In the shank of a wearable chair, plastic guide rails sit between two 3 mm aluminium plates, and this pin holds a rail and keeps the two plates in line. The plates' inner faces are 29 mm apart and their outer faces 35 mm; the rail fills the gap. All three have reamed 6 mm holes on one axis. The plates must also be held together at the pin, with nothing standing more than 5 mm outside them, because a cloth cover lies there. The worst-placed pin takes 1.9 kN across its axis from the rail, spread over the 29 mm, when a 120 kg wearer sits on one leg. Sweat and disinfectant reach it. Each chair has twelve, so 1,200 a year.

Bending decides this pin. With supports in the middle of the plates, 32 mm apart, the moment is 950 N × (16 − 7.25) mm = 8.3 N m. A solid 5.96 mm section has 20.8 mm³, so the stress is 400 MPa. Free-cutting stainless or brass would yield. I use 42CrMo4 bar bought quenched and tempered to 30 HRC, which can still be turned, and nickel it against rust.

An M4 screw in each end holds the plates. The threads are blind, 7.2 mm deep in 8.4 mm holes, so the middle, where the moment peaks, stays solid.

The length is 34.8 mm, 0.2 mm less than the span over the plates, so that the screw heads nip the plates and not the pin. At 5.96 mm the diameter slides into the reamed holes with little play, and 0.3 mm chamfers lead it in.

The part in build123d (millimetres):

```python
"""Rail pin."""

import math
from build123d import *

GAP = 29
PLATE_T = 3
PIN_D = 5.96
PIN_TAP = 11
PIN_CHAMFER = 0.3
BLIND_TAPS = {4: (7.2, 8.4), 5: (9.3, 10.7)}  # thread and drilled depth in each end of a solid pin
PIVOT_PLAY = 0.04
TUBE = 30
BAR_HEAD_W = 25
TUBE_PIN_D = 8
CHEEK_T = 4
OVER_PLATES = GAP + 2 * PLATE_T
OVER_CHEEKS = BAR_HEAD_W + 2 * CHEEK_T
DOWN = (Align.CENTER, Align.CENTER, Align.MAX)


def sin(a):
    return math.sin(math.radians(a))


def cos(a):
    return math.cos(math.radians(a))


def bearing(a, b):
    return math.degrees(math.atan2(b[1] - a[1], b[0] - a[0]))


def belted(*wheels):
    """The face inside an outline that runs anticlockwise round circles (x, y, r); r < 0 is a hollow, none a sharp corner."""
    wheels = [(*w, 0)[:3] for w in wheels]
    ways = [bearing(a, b) + math.degrees(math.asin((a[2] - b[2]) / math.dist(a[:2], b[:2]))) for a, b in zip(wheels, wheels[1:] + wheels[:1])]
    on = lambda w, way: Vector(w[0] + w[2] * sin(way), w[1] - w[2] * cos(way))
    edges = []
    for k, w in enumerate(wheels):
        if w[2]:
            turn = (ways[k] - ways[k - 1]) % math.copysign(360, w[2])
            edges.append(Edge.make_three_point_arc(on(w, ways[k - 1]), on(w, ways[k] - turn / 2), on(w, ways[k])))
        edges.append(Edge.make_line(on(w, ways[k]), on(wheels[(k + 1) % len(wheels)], ways[k])))
    return Face(Wire(edges))


def rounded(*corners):
    """The face inside anticlockwise corners (x, y), each rounded by its third number."""
    wheels = []
    for a, b, c in zip(corners[-1:] + corners[:-1], corners, corners[1:] + corners[:1]):
        turn = (bearing(b, c) - bearing(a, b) + 180) % 360 - 180
        r, way = math.copysign((*b, 0)[2], turn), bearing(a, b) + turn / 2 + 90
        wheels.append((b[0] + r / cos(turn / 2) * cos(way), b[1] + r / cos(turn / 2) * sin(way), r))
    return belted(*wheels)


def turned(*profile):
    """The half section (r, z) of a round piece, ready to revolve about z."""
    return Plane.XZ * rounded(*profile)


def blind_hole(mouth, way, d, deep, drill, drilled):
    """A tapped hole: the thread at its major diameter, then the drill's hole and point."""
    section = turned((0, 0), (d / 2, 0), (d / 2, deep), (drill / 2, deep), (drill / 2, drilled), (0, drilled + 0.3 * drill))
    return Plane(mouth, z_dir=way) * Solid.revolve(section, 360, Axis.Z)


TAP_DRILLS = {4: 3.3, 5: 4.2}
RAIL_PIN, CHEEK_PIN, TUBE_PIN = ((d, span - 0.2, tap) for d, span, tap in ((PIN_D, OVER_PLATES, 4), (PIN_D, OVER_CHEEKS, 4), (TUBE_PIN_D - PIVOT_PLAY, TUBE, 5)))


def pin(d, length, tap, solid=False):
    """Tapped from both ends, so that one key holds it while the other turns."""
    with BuildPart() as body:
        Cylinder(d / 2, length)
        chamfer(body.edges().filter_by(GeomType.CIRCLE), PIN_CHAMFER)
        if solid:
            deep, drilled = BLIND_TAPS[tap]
            add([blind_hole((0, 0, way * length / 2), (0, 0, -way), tap, deep, TAP_DRILLS[tap], drilled) for way in (-1, 1)], mode=Mode.SUBTRACT)
        else:
            Hole(TAP_DRILLS[tap] / 2)
            with Locations(Pos(0, 0, length / 2), Rot(180, 0, 0) * Pos(0, 0, length / 2)):
                Cylinder(tap / 2, PIN_TAP, align=DOWN, mode=Mode.SUBTRACT)
    return body.part


result = pin(*RAIL_PIN, solid=True)
```
